Between a robot's forearm gear and its cast fork sits a short link that turns with the gear. Lengths run from the gear's output face. The output is 60 mm in diameter, with six M4 threads 8 mm deep on a 50 circle and a 4 mm clocking pin on the same circle. The fixed housing's rim stands 4 mm behind that face. The fork has a 78 mm spigot, 20 long, whose shoulder lies at 66, where its body is 92 across. Four M5 threads go into the spigot from outside at 56, a quarter turn apart, one of them in line with the pin. Motor leads pass along the axis in a 12 mm tube, and a hose clip needs an M5 thread at 37, opposite the pin. The housing has a zero mark, which one on the link must meet when the gear stands at zero: a quarter turn clockwise from the pin, seen from the fork. The link sees up to 204 N m of bending and 54 N m of torque. Sixty a year.

Its main fits are round and on one axis, so I turn it from 6061 bar. A casting would need a pattern and the same turning afterwards.

It is a cup, 92 mm outside to meet the fork. A recess 2 mm deep centres it on the gear's output, and its rim keeps 2 mm from the fixed housing. The 8 mm floor takes six M4 x 14 screws, which enter the gear by 6. They go in through the open end before the fork is fitted.

The fork's spigot slides into the 78.04 mm bore. Four countersunk M5 screws hold it from outside, flush with the surface. At 54 N m each carries 54 / (4 x 0.039) = 346 N. The bending loads them more: if the fork tips on the shoulder's edge, 46 mm from the axis, the farthest screw takes 204 x 0.085 / (0.085² + 2 x 0.046² + 0.007²) = 1507 N, or 1546 N with the torque. On an M5's 14.2 mm² that is 109 N/mm², and A2-70 screws yield in shear at about 260.

The wall is 7 mm: 204 N m gives only about 6 N/mm² across the screw holes, and the wall leaves room for the countersinks and the clip's thread. A 14 mm hole in the floor passes the leads.

The part in CadQuery (millimetres):

```python
"""Forearm neck. Its axis is z, toward the fork; the gear's output face lies at z = 149."""

import cadquery as cq

CLEAR = {2.5: 2.9, 3: 3.4, 4: 4.5, 5: 5.5, 6: 6.6, 8: 9, 10: 11, 12: 13.5}
SUNK_HEAD = 2.24  # times the thread, ISO 10642
PLAY = 0.04
MARK, MARK_DEPTH = 3.5, 2  # zero marks of the arm

PILOT = 2
HUB = 60  # diameter of the gear's output
OUT_PCD, OUT_THREAD, OUT_COUNT = 50, 4, 6  # output: circle, thread, count
DOWEL_D = 4
NECK_X = 149  # J4's output face
NECK_D, NECK_END, NECK_FLOOR, SPIGOT_D, SPIGOT = 92, 215, 8, 78, 20
NECK_SCREWS = [(1, 0, 0), (0, 1, 0), (-1, 0, 0), (0, -1, 0)]
NECK_CLIP = (-NECK_D / 2, 0, 186)

start = NECK_X - PILOT
hub_r = (HUB + PLAY) / 2
neck_r = NECK_D / 2
spigot_r = (SPIGOT_D + PLAY) / 2

neck = (
    cq.Workplane("XZ")
    .polyline([
        (7, NECK_X),
        (hub_r, NECK_X),
        (hub_r, start + 0.3),
        (hub_r + 0.3, start),
        (neck_r - 1, start),
        (neck_r, start + 1),
        (neck_r, NECK_END - 0.5),
        (neck_r - 0.5, NECK_END),
        (spigot_r + 0.5, NECK_END),
        (spigot_r, NECK_END - 0.5),
        (spigot_r, NECK_X + NECK_FLOOR),
        (7, NECK_X + NECK_FLOOR),
    ])
    .close()
    .revolve(360, (0, 0, 0), (0, 1, 0))
)

# the output's screws, and the dowel's place between two of them
output = cq.Workplane("XY", origin=(0, 0, NECK_X))
neck = neck.cut(
    output.polarArray(OUT_PCD / 2, 180 / OUT_COUNT, 360, OUT_COUNT)
    .circle(CLEAR[OUT_THREAD] / 2)
    .extrude(NECK_FLOOR)
)
neck = neck.cut(output.moveTo(OUT_PCD / 2, 0).circle(DOWEL_D / 2).extrude(NECK_FLOOR))

# A dimple that lines up with its fellow on the next link when the axis stands at zero.
neck = neck.cut(
    cq.Workplane("XZ", origin=(0, -neck_r, NECK_X + 4)).circle(MARK / 2).extrude(-MARK_DEPTH)
)

for out in NECK_SCREWS:
    seat = cq.Plane(
        origin=(out[0] * neck_r, out[1] * neck_r, NECK_END - SPIGOT / 2),
        xDir=(0, 0, 1),
        normal=out,
    )
    neck = (
        neck.copyWorkplane(cq.Workplane(seat))
        .pushPoints([(0, 0)])
        .cskHole(CLEAR[5], SUNK_HEAD * 5, 90, depth=8)
    )

neck = neck.cut(cq.Workplane("YZ", origin=NECK_CLIP).circle(5 / 2).extrude(8))

result = neck
```
